- Carries motor, belt and gears at the end of a robot vacuum's brush roller.
- Datum: roller axis and the roller housing's outer face; x back, y up, z outboard.
- Housing: 22.8 mm opening round the axis; screw holes at (−26.5, 7) and (19, 24).
- Roller bearing: 10 × 19 × 5 mm, from z 0.3 to 5.3.
- Idler: at (0, 12.3), 27 mm across, z 6.0 to 17.8, on a fixed 2 mm pin from z 3.9 to 19.9.
- Motor: at (−23.3, 29.6), inboard, face at z 3.9; 10 mm boss, two M2.5 threads 16 mm apart, square to the belt.
- A cover closes it at z 18.1, on the same screw axes, and holds the outer end of the idler's pin.
- Belt centres of 29 mm have no tensioner. Gear force 15.5 N at peak; the motor draws up to 15.6 W in steady running and gets warm.
- Hair and dust outside.
- 60,000 a year.

With no tensioner, this piece and the cover, which holds the outer end of the idler's pin, keep the belt tight, beside a warm motor. Glass-filled nylon stays stiff at that heat, and a moulding holds all three axes in one piece.

It is a tray with a 1.8 mm floor and 1.6 mm walls, drawn as a band round the motor, idler and roller axes. The motor's boss sits in a 10.1 mm hole, and flat seats take its screw heads.

The bearing sits in a tube 22.4 mm across, which enters the housing's 22.8 mm opening. A plain moulded bore would need a close tolerance. Instead the bore is 19.3 mm, with six small ribs that stand 18.7 mm across and crush as the 19 mm bearing goes in. A ledge behind it stops the bearing.

The idler's pin stands in a blind 2.06 mm socket, closed by a 6 mm boss. A full round boss would jut into the bearing's bore: it would stand 0.2 mm in the bearing's way, and trap the mould's core. So it is cut back flush with the 19.3 mm bore. Two 5 mm posts bridge the 3.9 mm to the housing. Each has a pilot hole at both ends, so one post takes a housing screw and a cover screw.

The part in CadQuery (millimetres):

```python
"""Drive case. The roller axis lies at (27, 19), and the roller housing's outer face at z -3.9."""

import math
import cadquery as cq

THIN = 1.8  # cases and covers
DRAFT = 0.6
SMALL_BOSS = 5
SMALL_PILOT = 1.8
PIN_SOCKET = 2.06
PIN_CAP = 0.65  # the boss that closes a pin's socket
SOCKET_LEAD_IN = 0.4  # chamfer at the mouths of the sockets that find their pins blind
PINION_TEETH = 13
THRUST_RING = 3.6
GATE_GROOVE, GATE_GROOVE_D = 0.5, 8  # in the wall that the gate's stub runs past
ROLLER_Y = 27
ROLLER_Z = 19
TUNNEL_X1 = 72.3
DRIVE_X, DRIVE_H, DRIVE_SCREWS = 76.2, 14.2, [(0.5, 26), (46, 43)]
DRIVE_MODULE = 0.6
SOCKET_TEETH = 28
BELT_CENTRES = 29
BELT_ANGLE = 143.5


def polar(radius, angle, about=(0, 0)):
    return about[0] + radius * math.cos(math.radians(angle)), about[1] + radius * math.sin(math.radians(angle))


def circles(d, points, z):
    return cq.Workplane("XY", origin=(0, 0, z)).pushPoints(points).circle(d / 2)


def hull(z, *discs):
    """The outline that a band takes round discs (x, y, radius), which are listed anticlockwise."""
    runs = []
    for (x0, y0, r0), (x1, y1, r1) in zip(discs, discs[1:] + discs[:1]):
        out = math.degrees(math.atan2(y1 - y0, x1 - x0) - math.acos((r0 - r1) / math.hypot(x1 - x0, y1 - y0)))
        runs.append((polar(r0, out, (x0, y0)), polar(r1, out, (x1, y1)), out))
    outline = cq.Workplane("XY", origin=(0, 0, z)).moveTo(*runs[-1][1])
    for k, (x, y, r) in enumerate(discs):
        middle = runs[k - 1][2] + (runs[k][2] - runs[k - 1][2]) % 360 / 2
        outline = outline.threePointArc(polar(r, middle, (x, y)), runs[k][0]).lineTo(*runs[k][1])
    return outline.close()


SOCKET = (ROLLER_Y, ROLLER_Z)
IDLER = (ROLLER_Y, ROLLER_Z + DRIVE_MODULE * (PINION_TEETH + SOCKET_TEETH) / 2)
ROLLER_MOTOR = polar(BELT_CENTRES, BELT_ANGLE, IDLER)
ROLLER_MOTOR_SCREWS = [polar(8, BELT_ANGLE + turn, ROLLER_MOTOR) for turn in (90, -90)]
BEARING_Z = -3.6


def drive_outline(z, inset=0):
    return hull(z, (*ROLLER_MOTOR, 12.8 - inset), (*SOCKET, 11.3 - inset), (*IDLER, 15.8 - inset))


def drive_ear(at, width):
    end = [(2 * a + b) / 3 for a, b in zip(at, IDLER)]
    return hull(0, (*at, width / 2), (*end, width / 2))


foot = TUNNEL_X1 - DRIVE_X

case = drive_outline(0).extrude(DRIVE_H, taper=0.8)
case = case.union(circles(SMALL_BOSS, DRIVE_SCREWS, 0).extrude(DRIVE_H, taper=0.8))
for screw in DRIVE_SCREWS:
    case = case.union(drive_ear(screw, 1.8).extrude(DRIVE_H, taper=0.8))
case = case.union(circles(SMALL_BOSS, DRIVE_SCREWS, 0).extrude(foot, taper=DRAFT))
case = case.union(circles(22.4, [SOCKET], 0).extrude(BEARING_Z - 1.5, taper=DRAFT))

# A pocket whose walls meet its floor in a radius
basin = drive_outline(DRIVE_H, 1.6).extrude(THIN - DRIVE_H, taper=0.8).faces("<Z").edges().fillet(0.8)
case = case.cut(basin)
case = case.cut(circles(5.4, ROLLER_MOTOR_SCREWS, THIN).extrude(1))  # flat seats for the motor screws' heads

# Blind seat for the idler's pin, ahead of the bearing's bore, which trims the boss
case = case.union(circles(6, [IDLER], 0).extrude(-PIN_CAP))
pin_socket = (
    cq.Workplane("XZ", origin=(*IDLER, 0))
    .polyline(
        [
            (0, THIN),
            (PIN_SOCKET / 2 + SOCKET_LEAD_IN, THIN),
            (PIN_SOCKET / 2, THIN - SOCKET_LEAD_IN),
            (PIN_SOCKET / 2, -0.05),
            (0, -0.05),
        ]
    )
    .close()
    .revolve()
)
case = case.cut(pin_socket)

case = case.cut(circles(19.6, [SOCKET], DRIVE_H).extrude(THIN - DRIVE_H, taper=0.5))
case = case.cut(circles(19.3, [SOCKET], THIN).extrude(BEARING_Z - THIN, taper=0.5))
ribs = circles(1.2, [polar(9.95, 60 * k, SOCKET) for k in range(6)], BEARING_Z).extrude(4.8, taper=0.5)
case = case.union(ribs)  # crush ribs, over the width of bearing 6800
case = case.cut(circles(16.5, [SOCKET], BEARING_Z - 2).extrude(2 - BEARING_Z))
for d, points in ((10.1, [ROLLER_MOTOR]), (2.8, ROLLER_MOTOR_SCREWS)):
    case = case.cut(circles(d, points, -0.01).extrude(THIN + 0.01))

# Round the pin's thrust face, it clears the gate on the end of its gear
case = case.cut(circles(GATE_GROOVE_D, [IDLER], THIN).pushPoints([IDLER]).circle(THRUST_RING / 2).extrude(-GATE_GROOVE))

case = case.cut(circles(SMALL_PILOT, DRIVE_SCREWS, foot).extrude(3 - foot, taper=DRAFT))
case = case.cut(circles(SMALL_PILOT, DRIVE_SCREWS, DRIVE_H).extrude(4.5 - DRIVE_H, taper=DRAFT))

result = case
```
